Froth is cut finer by two woven PP discs, 10.6 mm across and 0.2 thick, and this piece holds them 10 to 14 mm apart in a foam pump's nozzle. Measure from its lower end, which carries the fine disc. The nozzle has an 11 mm bore up to 2.6, where the sleeve must hold; the bore then opens to 11.4 at 4.3 and to 14.9 at 5.3. A mixer bears on the coarse disc at 13.2. Foam must not pass round the outside, and the sleeve must not go in upside down. It is wet with soap at 5 to 40 °C. Yearly number: 100,000.

The discs are PP, so the sleeve is too, and they weld to its flat ends. Its length of 13 mm is the distance between them and brings the coarse disc up to the mixer.

The lower end is 11.1 mm across. Pressed into the 11 mm bore over 2.6 mm, with a small lead-in, it holds and closes the way round the outside. The upper end is 11.5 mm and won't enter that bore, so the fine disc always ends up below.

The inside is 8.6 mm at the fine end and 9 at the coarse end, which leaves a ring wide enough to weld to. A 13 mm band at mid-length lies in the wide part of the bore. The mould parts and is gated there, away from the press seat and both welding faces.

The part in CadQuery (millimetres):

```python
"""Mesh sleeve."""

import cadquery as cq

WALL = 1.2
PRESS = 0.05
GRIP_L = 2.8
LEAD_IN = 0.4
SLEEVE_R = 5.5
SLEEVE_L = 13
BAND_R = 6.5
BAND_H = 6.5

plug = SLEEVE_R + PRESS
result = (
    cq.Workplane("XZ")
    .polyline([
        (SLEEVE_R - WALL, 0), (plug - 0.2, 0), (plug, LEAD_IN), (plug, GRIP_L), (plug + 0.05, BAND_H),
        (BAND_R, BAND_H), (BAND_R, BAND_H + WALL), (plug + 0.3, BAND_H + WALL),  # only the fine end fits the nozzle
        (plug + 0.2, SLEEVE_L), (SLEEVE_R - WALL + 0.2, SLEEVE_L)])
    .close()
    .revolve(360, (0, 0, 0), (0, 1, 0))
)
```
